The rear side of a pallet roller bed, between two legs whose inner faces are 1,380 mm apart. View it from behind: x to the right from the middle, heights from the floor.

Eight roller axles, with M10 threads in their ends, butt against its inner face at x = ±220, ±320, ±440 and ±640, height 507. They bring 5.9 kN in all. A chain along the inner face drives them. Its gearmotor has four M10 threads on a 116 mm square around x = -200, height 334. A tensioning idler on an M16 bolt starts at x = -325, height 405, and must move 6 mm right and 26 mm left. A plastic guide for the returning chain lies at height 456, from x = -220 to 690. A cover and a photocell sit on top at 550.

Behind the inner face there are 80 mm of depth. Dusty, dry hall; 30 a year.

This is as much a mounting plate as a beam, so I make it a tray: one large web for all the parts, with flanges round it for stiffness. It is 4 mm galvanised DX51D, laser-cut and folded, and needs no paint. The laser places every hole in one setting, which keeps rollers and drive in line.

The tray is 1,380 long, 54 deep, and reaches from height 255 to 550. The bottom is set by the gearmotor, whose lower bolts lie at 276. At that height the rollers' load is slight: about 1.1 kN m in the middle, under 15 MPa.

The flanges point outward, so the web's inner face is clear for axles and chain, and bolts are reached from behind. The end flanges bolt to the legs; the top one carries cover and photocell.

The idler's slot is 49.5 x 17.5 and gives its 32 mm of travel. A 13.5 mm hole beside it, at x = -450, takes the second bolt of a sliding plate behind the web, which keeps the idler's bolt square. The guide hangs in short level slots, so it can expand.

The model, in build123d:

```python
"""Rear frame. Drawn as seen from behind the bed."""

import math
from build123d import *

X, Y, Z = Vector(1, 0, 0), Vector(0, 1, 0), Vector(0, 0, 1)
SIDES = (-1, 1)
ON_BASE = (Align.CENTER, Align.CENTER, Align.MIN)
CLEAR = {4: 4.5, 5: 5.5, 6: 6.6, 8: 9, 10: 11, 12: 13.5, 16: 17.5, 20: 22}
CHAIN_10B = (15.875, 10.16, 9.65, 14.7, 1.7, 9)  # ISO 606: pitch, roller, inner width, plate height, plate, tooth width
BED_X, BED_WIDE, BED_TOP = 800, 1340, 550
SHEET, WEB_Y, BOLT_Y = 4, 50, 20
WEB = WEB_Y + SHEET
LEG = 110
LEG_X = BED_X - LEG / 2
LOW_RAIL_Z, HOLE_ROW_Z, HOLE_PITCH = (255, 370), 312, 20
LEG_BOLTS = (290, 335, 500)
SUPPORTS = [s * x for s in SIDES for x in (100, 220, 320, 440, 640)]
ROLLER_Z = 507
INFEED_ROLLERS = (-985, -875)
ROLLERS = sorted([*INFEED_ROLLERS, -LEG_X, LEG_X, *(x for x in SUPPORTS if abs(x) > 100)])
ROLLER_DRIVE = (200, 334)
ROLLER_DRIVE_BOLTS = [(x, z) for x in (-58, 58) for z in (-58, 58)]
SNUB, SNUB_TEETH, SNUB_TRAVEL = (325, 405), 14, (-6, 26)  # it wraps the chain 197 degrees round the motor's sprocket, and takes up 64 of its length
SNUB_TAIL = 125
RETURN_GUIDE = (30, 16)
RETURN_GUIDE_SCREWS = (-640, -370, -100, 170)
COVER_BOLTS = (-600, -200, 200, 600)
COVER_BOLT_Y = 1318
EYE_X = 480
EYE_BOLTS = (-25, 25)


def pitch_radius(teeth, chain=CHAIN_10B):
    return chain[0] / 2 / math.sin(math.pi / teeth)


def spot(at, way):
    """The place at a point whose z points along way."""
    way = Vector(way)
    return Location(Plane(at, x_dir=Y if abs(way.X) > 0.9 else X - way * way.X, z_dir=way))


def outline(plane, corners, radius=0):
    with BuildSketch(plane) as sketch:
        Polygon(*corners, align=None)
        if radius:
            fillet(sketch.vertices(), radius)
    return sketch.sketch


def oblong(plane, u0, u1, v0, v1, radius=0):
    return outline(plane, [(u0, v0), (u1, v0), (u1, v1), (u0, v1)], radius)


def slots(plane, centres, long, wide, angle=90):
    with BuildSketch(plane) as sketch:
        with Locations(*centres):
            SlotOverall(long, wide, rotation=angle)
    return sketch.sketch


def boss(d, points, way, long, mode=Mode.ADD):
    with Locations(*[spot(p, way) for p in points]):
        Cylinder(d / 2, long, align=ON_BASE, mode=mode)


def drill(d, points, way, deep):
    """Holes that go through; one of a thread's diameter is tapped."""
    boss(d, points, way, deep, Mode.SUBTRACT)


def fold(face, a, b, thick, angle, flange):
    """Bends a flange off the edge from a to b of a sheet's face, on the left of that edge, with an inside radius of one thickness.
    flange is its flat length, or its outline along and away from the bend. Gives the face of the flange."""
    start, end, up = face.from_local_coords(a), face.from_local_coords(b), face.z_dir
    along, long = (end - start).normalized(), (end - start).length
    centre, way = start + up * (2 * thick if angle > 0 else -thick), along * math.copysign(1, angle)
    revolve(oblong(Plane(start, x_dir=along, z_dir=along.cross(up)), 0, long, 0, thick), Axis(centre, way), abs(angle))
    swing = Axis((0, 0, 0), way)
    bent = Plane(centre + (start - centre).rotate(swing, abs(angle)), x_dir=along, z_dir=up.rotate(swing, abs(angle)))
    extrude(outline(bent, flange) if isinstance(flange, list) else oblong(bent, 0, long, 0, flange), thick, dir=bent.z_dir)
    return bent


def pan(face, wide, z0, z1, deep, edges, thick=SHEET, stands=False):
    """A web from z0 to z1 with flanges on the edges named; the top and bottom ones lap the sides, unless it stands on these."""
    bend = 2 * thick
    lap = bend * ("sides" in edges)
    u, v0, v1, reach = wide / 2 - lap, z0 + bend * ("bottom" in edges), z1 - bend * ("top" in edges), deep - bend
    extrude(oblong(face, -u, u, v0, v1), thick, dir=face.z_dir)
    if lap:
        ear = thick - 0.2
        toe = bend if stands else ear
        eared = lambda a, b: [(-a, 0), (v1 - v0 + b, 0), (v1 - v0 + b, reach), (-a, reach)]
        fold(face, (-u, v0), (-u, v1), thick, 90, eared(toe, ear))
        fold(face, (u, v1), (u, v0), thick, 90, eared(ear, toe))
    lapped = [(-lap, 0), (2 * u + lap, 0), (2 * u + lap, reach), (-lap, reach)]
    if "top" in edges:
        fold(face, (-u, v1), (u, v1), thick, 90, lapped)
    if "bottom" in edges:
        fold(face, (u, v0), (-u, v0), thick, 90, reach if stands else lapped)


RETURN_Z = SNUB[1] + pitch_radius(SNUB_TEETH)
RETURN_GUIDE_Z = RETURN_Z + CHAIN_10B[3] / 2 + 0.2 + RETURN_GUIDE[1] / 2
OUTWARD = Plane((0, WEB, 0), x_dir=X, z_dir=-Y)


def web_holes(d, points):
    drill(d, [(x, WEB, z) for x, z in points], -Y, SHEET)


SIDE_LONG = 2 * (BED_X - LEG)
HOLE_ROW = [k * HOLE_PITCH for k in range(-33, 34)]

axles = [x for x in ROLLERS if abs(x) < SIDE_LONG / 2]
drive = [(x - ROLLER_DRIVE[0], ROLLER_DRIVE[1] + z) for x, z in ROLLER_DRIVE_BOLTS]
with BuildPart() as frame:
    pan(OUTWARD, SIDE_LONG, LOW_RAIL_Z[0], BED_TOP, WEB, ("top", "bottom", "sides"))
    web_holes(CLEAR[10], [(x, ROLLER_Z) for x in axles])
    web_holes(CLEAR[8], [(x, HOLE_ROW_Z) for x in HOLE_ROW[1::2] if abs(x + ROLLER_DRIVE[0]) > 90])
    web_holes(CLEAR[10], drive)
    web_holes(CLEAR[12], [(-SNUB[0] - SNUB_TAIL, SNUB[1])])
    extrude(slots(OUTWARD, [(-SNUB[0] - sum(SNUB_TRAVEL) / 2, SNUB[1])], CLEAR[16] + SNUB_TRAVEL[1] - SNUB_TRAVEL[0], CLEAR[16], 0), SHEET, dir=-Y, mode=Mode.SUBTRACT)
    extrude(slots(OUTWARD, [(-x, RETURN_GUIDE_Z) for x in RETURN_GUIDE_SCREWS], CLEAR[6] + 5, CLEAR[6], 0), SHEET, dir=-Y, mode=Mode.SUBTRACT)
    drill(CLEAR[8], [(-SIDE_LONG / 2, BOLT_Y, z) for z in LEG_BOLTS[::2]], X, SIDE_LONG)
    drill(CLEAR[6], [(-x, BED_WIDE - COVER_BOLT_Y, BED_TOP) for x in (*COVER_BOLTS, *(EYE_X + x for x in EYE_BOLTS))], -Z, SHEET)

result = frame.part
```
